Between an incubator's front posts and the hot-air box round its chamber, we need a piece of insulation that also stops air escaping along the chamber. Depths are from the cabinet's front face, heights from the bench, widths from the centre line.

The posts' backs are 3.5 mm deep and the box's front wall is at 24.5 mm. That wall is 576 mm wide with the box's sides, and the box stands from 64 to 763 mm up. The chamber passes through, 502 x 602 mm outside with 76 mm corners, centred 440 mm up. The wall's own opening is 1.5 mm larger all round, and you have to cover that gap.

At the right, two steel nut plates reach from 3.5 to 8.5 mm deep. Each covers 286 to 300 mm across and 48 mm in height, centred 290 and 590 mm up. Three 4.2 mm screws for the plinth come through the front 66 mm up, one in the middle and one 266 mm to each side. Their points reach 8.5 mm deep.

Chamber and wall reach 180 °C or slightly more. It carries no load. 1,500 a year, please.

The piece has two duties, to insulate and to seal, and both come down to a close outline. Ceramic fibre board bears the 180 °C and can be routed to a curved opening without a tool of its own.

The space is 21 mm deep. A 20 mm board fills it and leaves 1 mm to the posts, so the posts don't press on it. It is stuck to the box's wall with high-temperature silicone and goes in with the box.

The opening has exactly the chamber's outside size, 502 x 602 mm with 76 mm corners. Any clearance here would let the box's air out through the 1.5 mm gap behind. The outside follows the box, 576 x 699 mm. As the chamber sits high in it, the board is 22 mm wide above the opening, 75 mm below and 37 mm at the sides.

Two notches in the right edge, 4 mm deep, clear the nut plates by 2 mm. They go through the full thickness, so they are routed along with the outline.

The lower edge has three more notches, for the plinth's screws. In a plain edge their points would run 4 mm into the board, only 2 mm above that edge, and could break it out. The notches are 10 mm wide and 7 mm high, with round tops centred on the screws, and clear them by 2.9 mm. They too go through the full thickness. The box is closed behind them, so they let no air out.

The part in build123d (millimetres):

```python
"""Front mat.

x runs right and y up from the opening's centre, 440 mm above the bench.
z runs forward from the box's front wall, which is 24.5 mm deep in the cabinet.
"""

from build123d import *

WIDTH = 680
TOP = 815
UNDER = 12
MID = 440
SHEET = 1
BASE_T = 2
HALF = WIDTH / 2
MOUTH_W = 500
MOUTH_H = 600
MOUTH_R = 75
MAT = 50
THIN_MAT = 20
MAT_PLAY = 1
MAT_X, MAT_TOP = HALF - SHEET - MAT, TOP - SHEET - MAT
JACKET_X, JACKET_LOW, JACKET_HIGH = MAT_X - MAT_PLAY, UNDER + BASE_T + MAT, MAT_TOP - MAT_PLAY
JACKET_MID, JACKET_H = (JACKET_LOW + JACKET_HIGH) / 2, JACKET_HIGH - JACKET_LOW
HINGE_Z = (MID - 150, MID + 150)
PLINTH_SCREW_X, PLINTH_SCREW_Z = (-266, 0, 266), 66


def mouth(grow, mode=Mode.ADD):
    RectangleRounded(MOUTH_W + 2 * grow, MOUTH_H + 2 * grow, MOUTH_R + grow, mode=mode)


with BuildPart() as mat:
    with BuildSketch():
        with Locations((0, JACKET_MID - MID)):
            Rectangle(2 * JACKET_X, JACKET_H)
        mouth(SHEET, Mode.SUBTRACT)
        with Locations(*[(JACKET_X + 4, z - MID) for z in HINGE_Z]):  # for the hinges' nut plates
            SlotOverall(70, 16, rotation=90, mode=Mode.SUBTRACT)
        with Locations(*[(x, PLINTH_SCREW_Z - 5 - MID) for x in PLINTH_SCREW_X]):  # for the plinth screws' points; the round tops are centred on them
            SlotOverall(20, 10, rotation=90, mode=Mode.SUBTRACT)
    extrude(amount=THIN_MAT)

result = mat.part
```
